- Ties the piston rod and two guide rods of an air cylinder together and carries the customer's tool.
- Datum: piston rod axis and the flat tooling face.
- Piston rod: 15 mm end face on the axis, M8 bolt, hexagon head 13 mm across flats and 4 mm high.
- Guide rods: 20 mm, at 45 mm to each side, M12 bolts with heads 21 mm across and 4 mm high. A 60 degree cone, 15 mm at its wide end, lies under each head.
- Tool: four M8 bolts on 106 x 30 mm, the long way in line with the rods. No bolt head may touch the tool.
- The rods must be free to find their own alignment before tightening.
- Loads: 1,257 N push at the centre, 150 N sideways, 3 Nm twist.
- Room 140 x 60 mm; dry hall; 3,000 a year.

The heads must sink below the tooling face and still have metal under them. At 8 mm thick, 4.5 mm counterbores leave the heads 0.5 mm down with 3.5 mm of plate beneath. That thin seat, and M8 threads only 8 mm long, call for steel: C45 flat bar, milled and nickel plated.

The plate is 48 x 122 mm, which leaves 8 mm from the tool holes' centres to the short edges. With the push at the centre and the tool holes 53 mm away, the moment is 628 x 53 = 33,300 Nmm. The full-depth strips beside the centre counterbore, 25 mm wide in all, see about 125 MPa.

Clearance holes of 9 and 13 mm leave 0.5 mm a side for alignment; the M12 heads can use 0.25 mm of it before they meet the counterbores' 0.75 mm corner radius. The guide holes are countersunk to 16 mm, so the bolts' cones stay clear. Every hole is drilled from the tooling face; only the chamfers on the back need the other side.

The model, in FreeCAD:

```python
"""End plate. The tooling face lies at z = 0."""

import math

import FreeCAD as App
import Part
from FreeCAD import Vector

GUIDE_PITCH = 90
EDGE, MOUTH = 0.3, 0.5  # broken edges, chamfered mouths
LEAD_ANGLE = 30
PLATE_W = 48
PLATE_H = 122
PLATE_T = 8
PLATE_EDGE = 0.4
TOOLING_M, TOOLING_X, TOOLING_Z = 8, 30, 106
CBORE_D, CBORE_DEPTH = 23, 4.5
CBORE_R = 0.75
GUIDE_CLEAR = 13
GUIDE_SINK_D = 16
ROD_CLEAR = 9


def rims(piece, d, *heights):
    """The piece's round edges of diameter d at these heights."""
    return [e for e in piece.Edges
            if isinstance(e.Curve, Part.Circle)
            and abs(2 * e.Curve.Radius - d) < 1e-3
            and any(abs(e.Curve.Center.z - z) < 1e-3 for z in heights)]


def drill(d, depth, x, y):
    """A cutter of diameter d, from the tooling face down to depth."""
    return Part.makeCylinder(d / 2, depth, Vector(x, y, -depth))


plate = Part.makeBox(PLATE_W, PLATE_H, PLATE_T, Vector(-PLATE_W / 2, -PLATE_H / 2, -PLATE_T))
plate = plate.makeChamfer(PLATE_EDGE, [e for e in plate.Edges if e.BoundBox.ZLength < 1e-3])

plate = plate.cut(drill(CBORE_D, CBORE_DEPTH, 0, 0))
plate = plate.cut(drill(ROD_CLEAR, PLATE_T, 0, 0))

sink_depth = (GUIDE_SINK_D - GUIDE_CLEAR) / 2 / math.tan(math.radians(LEAD_ANGLE))
for y in (-GUIDE_PITCH / 2, GUIDE_PITCH / 2):
    plate = plate.cut(drill(CBORE_D, CBORE_DEPTH, 0, y))
    plate = plate.cut(drill(GUIDE_CLEAR, PLATE_T, 0, y))
    plate = plate.cut(Part.makeCone(GUIDE_CLEAR / 2, GUIDE_SINK_D / 2, sink_depth,
                                    Vector(0, y, -CBORE_DEPTH - sink_depth)))
plate = plate.removeSplitter()

plate = plate.makeFillet(CBORE_R, rims(plate, CBORE_D, -CBORE_DEPTH))
plate = plate.makeChamfer(MOUTH, rims(plate, CBORE_D, 0))

for x in (-TOOLING_X / 2, TOOLING_X / 2):
    for y in (-TOOLING_Z / 2, TOOLING_Z / 2):
        plate = plate.cut(drill(TOOLING_M, PLATE_T, x, y))
plate = plate.makeChamfer(EDGE, rims(plate, TOOLING_M, 0, -PLATE_T))

result = plate
Part.show(result)
```
